A light link ties the leg of a wearable seat to the wearer's shoe and swings at every step. This piece is its pivot.

- The leg's two plastic lugs are 34 mm across outside. Each has a 5 mm hole and an outer recess, 7.6 mm wide and 1.3 mm deep, so the recess floors lie 31.4 mm apart.
- The link, 24 mm wide with a 5 mm hole, turns between the lugs.
- Nothing may stand more than 0.5 mm out of the recesses, because the lugs pass close to shoe and trousers.
- The joint has to stay free: closing it must not squeeze the lugs.
- An M3 washer to ISO 7089 (7 mm outside, 0.5 mm thick) is available for the closing side.
- No body weight comes here. Allow 100 N for a snagged foot.
- Never opened again. Mud and rain.
- 40,000 a year.

A joint that is never opened and closes in one stroke suits a headed rivet, but an ordinary one would clamp the lugs. This one has a shoulder: the 4.8 mm shank is 31.6 mm long under the head, 0.2 mm more than the distance between the recess floors. The washer sits against the shoulder, and the tail is curled over it. All the setting force stays in steel.

The tail is 3 mm across with a 2 mm hollow, so it curls outward easily, to 4.8 mm. Washer and curl together are 1 mm high and the head 1.2 mm. With the play all on one side, the head stands 0.1 mm out of its 1.3 mm recess; the curl stays inside. The head is 7 mm wide.

A snag of 100 N at mid-span bends the shank with 100 × 28 / 4 = 700 N mm, about 65 MPa. Soft C10C carries that and is ductile enough for the curl. It is plated black against rust.

CAD program (FreeCAD, mm):

```python
"""Link rivet."""

import FreeCAD as App
import Part
from FreeCAD import Vector

RIVET_D = 4.8
RIVET_END_PLAY = 0.2
RIVET_HEAD_D, RIVET_HEAD_T, RIVET_RECESS = 7, 1.2, 1.3
RIVET_TAIL_D, RIVET_HOLLOW_D, RIVET_CURL_D, RIVET_WASHER_T = 3, 2, 4.8, 0.5     # the tail is curled over an ISO 7089 M3 washer
LEG_WIDTH = 34


def outline(corners):
    """A polygon."""
    points = [Vector(x, 0, z) for x, z in corners]
    return Part.Face(Part.makePolygon(points + points[:1]))


def rivet_grip(width):
    """From under a rivet's head to its shoulder: longer than the distance between the recess floors, so that setting it squeezes no moulding."""
    return width - 2 * RIVET_RECESS + RIVET_END_PLAY


def rivet_body(width):
    """A shoulder rivet from the middle of its head to the root of its tail."""
    head, r, end = RIVET_HEAD_D / 2, RIVET_D / 2, -rivet_grip(width)
    return [(0, RIVET_HEAD_T), (head - 0.3, RIVET_HEAD_T), (head, RIVET_HEAD_T - 0.3), (head, 0), (r, 0), (r, end + 0.3), (r - 0.3, end), (RIVET_TAIL_D / 2, end)]


width = LEG_WIDTH

end, hollow, curl = -rivet_grip(width), RIVET_HOLLOW_D / 2, RIVET_CURL_D / 2
under = end - RIVET_WASHER_T
tail = [(RIVET_TAIL_D / 2, under), (curl, under), (curl - 0.2, under - 0.4), (hollow + 0.4, under - 0.5), (hollow, under - 0.1), (hollow, end), (0, end + 0.3)]
rivet = outline(rivet_body(width) + tail).revolve(Vector(0, 0, 0), Vector(0, 0, 1), 360)

result = rivet
Part.show(result)
```
